The part is the body-side cover of a walking toy's right thigh. It hides two links and swings with the front one.

Datum: front hip axis on the seam with the outer cover; y back, z up, h toward the body.

- Outer cover's rim: corners at (−14, −52) and (15.5, −52), radius 7, and at (17.3, 17) and (−17.3, 17), radius 16.5; plus a lobe of 11 mm radius about the rear hip (15, 0).
- Front link: 3 mm thick from the seam. Its 8 mm hub runs inward at (0, 0). It leaves at the top between y 0.6 and 9.4, and below between −3.7 and 3.7.
- Second link: equally thick, with an 8 mm hub at (15, 0) that moves 1.8 mm up and down against the cover. It leaves below between y 5.7 and 11.3.
- Torso: h 7.9.

It carries only a child's grip and falls. You choose how the covers join; the outer one will follow. Volume: 150,000 a year.

This is a cover over moving links, so the openings matter more than strength. I mould it in black ABS with a 1.6 mm wall. It is 7.4 mm deep, which leaves 0.5 mm to the torso, and its edge is rounded to 3.5 mm for the hand. The lobe over the rear hip is 7 mm high.

The front hub turns with the cover, so a close round hole of 8.3 mm is enough. The rear hub moves 1.8 mm each way and needs a slot: 9 mm wide and 8 + 3.6 + 1 = 12.6 mm high, with 0.5 mm to spare all round.

Notches 3.3 mm deep let the 3 mm links out. The top one runs from y −3.5 to 10.5, and the lower one from −5.5 to 13.

One screw boss joins the covers at (−7.8, −40), in front of the link. It is 4.4 mm thick with a 1.9 mm pilot and stands 2.8 mm past the seam, to locate in the outer cover. The screw head then lies on the outer side.

The part in CadQuery (millimetres):

```python
"""Right thigh inner. u runs back, v up and h from the seam toward the body; the front hip axis, the brief's datum, is at u = 4, v = 120."""

from math import radians, tan
import cadquery as cq

WALL = 1.6
DRAFT = 1
TOP = 60  # higher than any half
HIP = (4, 120)
LINK_GAP = 15  # the levelling link hangs this far behind
THROW = 3
PILOT, BOSS, SOCKET = 1.9, 4.4, 0.8


def post(at, d, h0, h1, draft=0.6):
    """A round pin of diameter d at h0 that narrows toward h1 (it widens if the draft is negative)."""
    tip = d - 2 * (h1 - h0) * tan(radians(draft))
    return cq.Workplane(obj=cq.Solid.makeCone(d / 2, tip / 2, h1 - h0, cq.Vector(*at[:2], h0)))


REAR_HIP = (HIP[0] + LINK_GAP, HIP[1])
LINK_T = 3
HIP_HUB = 8
THIGH = [(-10, 68), (19.5, 68), (21.3, 137), (-13.3, 137)]
THIGH_LOW_R, THIGH_HIGH_R = 7, 16.5
THIGH_HIGH, THIGH_EDGE = 7.4, 3.5
LOBE_R, LOBE_HIGH = 11, 7
THIGH_SCREW = (-3.8, 80, 2)


def thigh_body(wall=0):
    """The thigh with its rear hip lobe; with wall, the room inside it."""
    outline = cq.Wire.makePolygon([cq.Vector(u, v, -0.5) for u, v in THIGH], close=True)
    outline = outline.fillet2D(THIGH_LOW_R, cq.Workplane(obj=outline).vertices("<Y").vals())
    outline = outline.fillet2D(THIGH_HIGH_R, cq.Workplane(obj=outline).vertices(">Y").vals())
    if wall:
        outline = outline.offset2D(-wall)[0]
    body = (
        cq.Workplane("XY", origin=(0, 0, -0.5))
        .add(outline)
        .toPending()
        .extrude(THIGH_HIGH - wall + 0.5, taper=DRAFT)
        .faces(">Z")
        .edges()
        .fillet(THIGH_EDGE - wall)
    )
    lobe = cq.Solid.makeCone(
        LOBE_R - wall, LOBE_R - wall - 0.15, LOBE_HIGH - wall + 0.5, cq.Vector(*REAR_HIP, -0.5)
    )
    return body.union(cq.Workplane(obj=lobe).faces(">Z").edges().fillet(3 - wall))


# the half above the parting plane, cored out to its room
below = cq.Workplane("XY").box(200, 400, 10).translate((0, 0, -5))
half = thigh_body().cut(below).cut(thigh_body(WALL))

# screw boss, and the hole in which a screw forms its thread
foot = -THIGH_SCREW[2] - SOCKET
half = half.union(post(THIGH_SCREW, BOSS, foot, THIGH_HIGH - WALL / 2, -0.6))
half = half.cut(post(THIGH_SCREW, PILOT, foot - 0.5, THIGH_HIGH - WALL - 0.3, 0.55))

# front hip hub, and the slot in which the levelling link swings
swing, r = LINK_GAP * THROW / 25, HIP_HUB / 2 + 0.5
hub = cq.Workplane("XY", origin=(*HIP, LINK_T)).circle((HIP_HUB + 0.3) / 2).extrude(TOP - LINK_T)
slot = (
    cq.Workplane("XY", origin=(*REAR_HIP, LINK_T))
    .rect(2 * r, 2 * (swing + r))
    .extrude(TOP - LINK_T)
    .edges("|Z")
    .fillet(r - 0.1)
)
half = half.cut(hub).cut(slot)

# Where the links leave the thigh.
for u0, u1, v0, v1 in [(-1.5, 17, 64, 75), (0.5, 14.5, 128, 141)]:
    opening = (
        cq.Workplane("XY", origin=((u0 + u1) / 2, (v0 + v1) / 2, -1))
        .rect(u1 - u0, v1 - v0)
        .extrude(LINK_T + 0.3 + 1, taper=3)
    )
    half = half.cut(opening)

result = half
```
